- Joins three things at a robot's shoulder: the bearing's inner ring, the gear's output cup and the arm.
- Datum: shoulder axis, z = 0 on the bearing's top face.
- Bearing below: bore 80 mm, ten M5 threads in the inner ring on a 97 mm circle. The outer ring begins at 124 mm diameter and must stay free.
- Gear cup: its boss is 52 mm across with a 26 mm bore and eight M5 screws on a 40 mm circle. Its face lies at z = -23, under a 0.2 mm friction shim.
- Arm above: seat 116 mm across, resting at z = 8; a 6 mm dowel at 32 mm radius.
- Torque 118 N m rated, 300 N m peak; tilting moment 206 N m.
- The gear runs in oil, filled from above through an M8 x 1 plug on the axis.
- The gear must run true within hundredths of a millimetre.

Gear and bearing have to share one axis, so both pilots are ground in one holding: 80.01 mm for a light press in the bearing and 25.995 mm for the cup. I turn the hub from C45 bar. Steel expands with the bearing ring, and its threads bear fully tightened cup screws.

The 8 mm flange, 116 mm across, rests on the inner ring only and centres the arm. Ten 5.5 mm holes let the arm's screws pass through it into the ring, so one set of screws clamps arm, hub and bearing.

Below the 12 mm long journal the hub narrows to the cup's 52 mm. This face lies at z = -22.8, which leaves room for the shim, and the cup's pilot stands 5 mm out from it. The eight M5 threads are 12 mm deep and blind, so no oil climbs past the screws. A 5.5 mm bore down the axis carries the filling oil from the plug's thread to the gear.

The part in build123d (millimetres):

```python
"""Shoulder hub."""

import math
from collections import namedtuple
from build123d import *

UP = (0, 0, 1)
DOWN = (0, 0, -1)
PITCH = {3: 0.5, 4: 0.7, 5: 0.8, 6: 1, 8: 1.25, 10: 1.5, 12: 1.75}
SLIP = 0.02  # comes off each spigot
GEAR_FIT = 0.005  # play of the ground pilots that centre a strain wave gear
INNER_RING_PRESS = 0.01
LEAD_IN = 0.5
CAST_DRAFT = 1.2
Holes = namedtuple("Holes", "kind d depth points way through pitch", defaults=(UP, False, None))


def polar(r, angle, z=0, x=0):
    return (x + r * math.cos(math.radians(angle)), r * math.sin(math.radians(angle)), z)


def lean(height, angle=CAST_DRAFT):
    return height * math.tan(math.radians(angle))


def bolt_circle(pcd, count, z, start=0, x=0):
    return [polar(pcd / 2, start + 360 * k / count, z, x) for k in range(count)]


Gear = namedtuple("Gear", "ratio od width pcd screw cup teeth_d boss bore boss_pcd boss_t hub hub_rise")
SHOULDER_GEAR = Gear(80, 110, 14, 100, 5, 23.8, 81.3, 52, 26, 40, 7, 32, 6.2)
CUP_SCREWS = 8
SHIM_T = 0.2
PLUG_D = 8
PLUG_PITCH = 1
PLUG_L = 8
Slewing = namedtuple("Slewing", "bore od width track roller count inner_pcd outer_pcd screw sink")
SHOULDER_BEARING = Slewing(80, 165, 22, 124, 8.8, 10, 97, 148, 5, 5.4)
HUB_JOURNAL, HUB_JOURNAL_L, CUP_PILOT_L = SHOULDER_BEARING.bore + INNER_RING_PRESS, 12, 5
HUB_D, HUB_FLANGE, HUB_SPIGOT, HUB_DOWEL_X = 116, 8, 23 - SHIM_T, 32
SHOULDER_HUB_HOLES = {
    "link": Holes("drill", 5.5, HUB_FLANGE, bolt_circle(SHOULDER_BEARING.inner_pcd, SHOULDER_BEARING.count, HUB_FLANGE), UP, True),
    "dowel": Holes("ream", 6, 8, [(HUB_DOWEL_X, 0, HUB_FLANGE)]),
    "cup": Holes("tap", SHOULDER_GEAR.screw, 12, bolt_circle(SHOULDER_GEAR.boss_pcd, CUP_SCREWS, -HUB_SPIGOT), DOWN),
    "filler": Holes("tap", PLUG_D, PLUG_L + 2, [(0, 0, HUB_FLANGE)], UP, False, PLUG_PITCH),
    "oil way": Holes("drill", 5.5, HUB_FLANGE + HUB_SPIGOT + 5, [(0, 0, HUB_FLANGE)], UP, True),
}


def outline(corners, plane=Plane.XY):
    """A polygon; a third number rounds its corner."""
    points = [c[:2] for c in corners]
    if sum(a[0] * b[1] - a[1] * b[0] for a, b in zip(points, points[1:] + points[:1])) < 0:
        points.reverse()
    with BuildSketch(plane) as sketch:
        Polygon(*points, align=None)
        for radius in sorted({c[2] for c in corners if len(c) == 3}):
            round_ones = [c[:2] for c in corners if c[2:] == (radius,)]
            fillet([v for v in sketch.vertices() if any(math.dist((v.X, v.Y), p) < 1e-4 for p in round_ones)], radius)
    return sketch.sketch


def turned(profile, mode=Mode.ADD):
    """Revolves (diameter, z) corners about z."""
    revolve(outline([(d / 2, z) for d, z in profile], Plane.XZ), Axis.Z, mode=mode)


def broken(profile):
    """A turned profile with a 45 degree lead-in at each corner that has a third number."""
    out = []
    for k, (d, z, *size) in enumerate(profile):
        if not size:
            out.append((d, z))
        for other in (profile[k - 1], profile[(k + 1) % len(profile)]) if size else ():
            step = Vector((other[0] - d) / 2, other[1] - z).normalized() * size[0]
            out.append((d + 2 * step.X, z + step.Y))
    return out


def thread_pitch(holes):
    return holes.pitch or PITCH[holes.d]


def pilot_hole(holes):
    """Diameter and depth of the drill that opens a hole."""
    if holes.kind == "tap":
        return round(holes.d - thread_pitch(holes) + 0.01, 1), holes.depth + 2.5 * thread_pitch(holes)
    return (holes.d - 0.2, holes.depth + 1) if holes.kind == "ream" else (holes.d, holes.depth)


def sink_diameter(holes):
    return round(2.24 * math.floor(holes.d), 1)  # ISO 10642 head


def cut_holes(*sets):
    for holes in sets:
        d, depth = holes.d, holes.depth
        wall = [(d, 0), (d, -depth)]
        if holes.kind == "seat":
            wall[:1] = [(d + 2 * LEAD_IN, 0), (d, -LEAD_IN)]
        if holes.kind == "sink":
            wall[:1] = [(sink_diameter(holes), 0), (d, (d - sink_diameter(holes)) / 2)]
        tip = 0
        if holes.kind in ("drill", "tap", "ream") and not holes.through:
            pilot, reach = pilot_hole(holes)
            wall += [(pilot, -depth), (pilot, -reach)] if reach > depth else []
            tip = lean(pilot / 2, 20)
        with BuildPart(mode=Mode.PRIVATE) as cutter:
            turned([(0, 0), *wall, (0, wall[-1][1] - tip)])
        with Locations(*[Plane(p, z_dir=holes.way) for p in holes.points]):
            add(cutter.part, clean=holes is sets[-1], mode=Mode.SUBTRACT)


SHOULDER_HUB = broken([
    (0, -HUB_SPIGOT - CUP_PILOT_L), (SHOULDER_GEAR.bore - GEAR_FIT, -HUB_SPIGOT - CUP_PILOT_L, LEAD_IN), (SHOULDER_GEAR.bore - GEAR_FIT, -HUB_SPIGOT),
    (SHOULDER_GEAR.boss, -HUB_SPIGOT), (SHOULDER_GEAR.boss, -HUB_JOURNAL_L), (HUB_JOURNAL, -HUB_JOURNAL_L, 1), (HUB_JOURNAL, 0),
    (HUB_D - SLIP, 0, LEAD_IN), (HUB_D - SLIP, HUB_FLANGE, LEAD_IN), (0, HUB_FLANGE)])

with BuildPart() as hub:
    turned(SHOULDER_HUB)
    cut_holes(*SHOULDER_HUB_HOLES.values())

result = hub.part
```
